Design the driving gear between a worm gearmotor and the pivot shaft of a robot's climbing arms; 40 a year. Take the gearbox's face as zero.
- Motor shaft: 6 mm with a flat (5.5 mm across), 14 mm long, the flat on its last 11 mm.
- Mating gear: 38 teeth, module 1, 20 degrees, from 10.5 to 16.5 mm; axes 27.5 mm apart.
- Outer support: 608 bearing, 8 mm bore, from 22 to 29 mm. Nothing may stand out beyond 29 mm.
- A wall 3.5 mm thick lies on the gearbox's face, with a 10 mm hole round the shaft. Beyond it a 20 mm bore surrounds the part, open toward the gear.
- Torque 1 N m, and 1.9 N m when a clutch further on slips. The motor's shaft must not carry the tooth load alone.
- It must come off the motor again for repair.

The tooth load is 1 N m / 8.5 mm = 118 N, and the motor's shaft ends before the gear does. So the pinion is its own short shaft: held by the motor at one end and by a 7.98 mm journal in the bearing at the other.

From the axes, 2 x 27.5 - 38 = 17 teeth, 19 mm across. They are 8 mm wide, from 10 to 18 mm, so the gear stays covered if it sits a little to one side. At slip, 221 N on 6 mm of face gives about 122 MPa at the tooth root, so it is C45 steel.

A hub 14 mm across and 6 mm long takes an M4 set screw on the shaft's flat. It is just under the 14.5 mm root circle, so the hob can run out over it. The blind bore is 10.8 mm deep for 10 mm of shaft, which leaves the journal solid.

CAD program (build123d, mm):

```python
"""Pinion. z = 0 is the hub's end, 4 mm from the gearbox's face, and +z points away from the motor."""

from math import acos, cos, degrees, pi, radians, sin, tan
from build123d import *

BODY_X = 55
SLIP = 0.02
LEAD_IN = 0.5
B608 = (8, 22, 7, 12.5)
MODULE, GEAR_TEETH, PINION_TEETH, BACKLASH, PRESSURE_ANGLE = 1, 38, 17, 0.08, 20
PINION_X, PINION_HUB_D, PINION_HUB_L, PINION_W, PINION_BORE_L = 30, 14, 6, 8, 10.8
PINION_L = BODY_X - PINION_X
GEAR_D, PINION_D = (MODULE * (teeth + 2) for teeth in (GEAR_TEETH, PINION_TEETH))
MOTOR_SHAFT_D = 6
MIN = (Align.CENTER, Align.CENTER, Align.MIN)
MAX = (Align.CENTER, Align.CENTER, Align.MAX)


def outline(points, plane=Plane.XY):
    with BuildSketch(plane) as sketch:
        with BuildLine():
            Polyline(*points, close=True)
        make_face()
    return sketch.sketch


def spin(points, mode=Mode.ADD):
    """Revolves an outline of (radius, z) about Z."""
    revolve(outline(points, Plane.XZ), Axis.Z, mode=mode)


def bore(d, depth, mouth=LEAD_IN):
    """A hole that goes down from each active location, with a chamfer or countersink at its mouth."""
    Cylinder(d / 2, depth, align=MAX, mode=Mode.SUBTRACT)
    Cone(d / 2, d / 2 + mouth, mouth, align=MAX, mode=Mode.SUBTRACT)


def sideways(side, x, y=0, z=0, turn=0):
    """A place whose z points along +x (side 1) or -x (side -1) and whose x points along +y, then turned about +x."""
    return Pos(side * x, y, z) * Rot(turn, 0, 0) * Location(Plane((0, 0, 0), x_dir=(0, 1, 0), z_dir=(side, 0, 0)))


def downward(x, y, z):
    return Pos(x, y, z) * Rot(180, 0, 0)


def polar(radius, angle):
    return radius * cos(radians(angle)), radius * sin(radians(angle))


def drilled(d, depth):
    """A blind hole that goes down from each active location and ends in the drill's point."""
    Cylinder(d / 2, depth, align=MAX, mode=Mode.SUBTRACT)
    with Locations((0, 0, -depth)):
        Cone(0, d / 2, d / 2 / tan(radians(59)), align=MAX, mode=Mode.SUBTRACT)


def stepped(steps, start=0, ease=0.3):
    """The outline (radius, z) of a round piece of (diameter, length) steps, with its outer corners chamfered."""
    points, z, radii = [(0, start)], start, [0, *(d / 2 for d, _ in steps), 0]
    for before, r, after, (_, length) in zip(radii, radii[1:], radii[2:], steps):
        points += [(r - ease, z), (r, z + ease)] if before < r else [(r, z)]
        z += length
        points += [(r, z - ease), (r - ease, z)] if after < r else [(r, z)]
    return points + [(0, z)]


JOURNAL_D = B608[0] - SLIP
PINION_OUTLINE = stepped([(PINION_HUB_D, PINION_HUB_L), (PINION_D, PINION_W), (JOURNAL_D, PINION_L - PINION_HUB_L - PINION_W)])


def involute_disc(teeth):
    """A spur gear's section, with a tooth on +x."""
    pitch_r = MODULE * teeth / 2
    base, root, tip = pitch_r * cos(radians(PRESSURE_ANGLE)), pitch_r - 1.25 * MODULE, pitch_r + MODULE

    def half_angle(radius):
        rolled = [tan(a) - a for a in (radians(PRESSURE_ANGLE), acos(min(base / radius, 1)))]
        return degrees((pi * MODULE / 2 - BACKLASH) / (2 * pitch_r) + rolled[0] - rolled[1])

    radii = (root, pitch_r - 0.1 * MODULE, tip)
    with BuildSketch() as disc:
        with BuildLine():
            for k in range(teeth):
                middle, following = k * 360 / teeth, (k + 1) * 360 / teeth
                rising, falling = ([polar(r, middle + way * half_angle(r)) for r in radii] for way in (-1, 1))
                ThreePointArc(*rising)
                ThreePointArc(rising[-1], polar(tip, middle), falling[-1])
                ThreePointArc(*falling)
                Line(falling[0], polar(root, following - half_angle(root)))
        make_face()
    return disc.sketch


with BuildPart() as pinion:
    spin(PINION_OUTLINE)
    extrude(involute_disc(PINION_TEETH), PINION_L, mode=Mode.INTERSECT)
    with Locations(downward(0, 0, 0)):
        drilled(MOTOR_SHAFT_D, PINION_BORE_L)
        bore(MOTOR_SHAFT_D, 1, 0.3)
    with Locations(sideways(1, 0, 0, PINION_HUB_L / 2)):
        Cylinder(2, PINION_HUB_D, align=MIN, mode=Mode.SUBTRACT)  # M4 set screw, on the shaft's flat

result = pinion.part
```
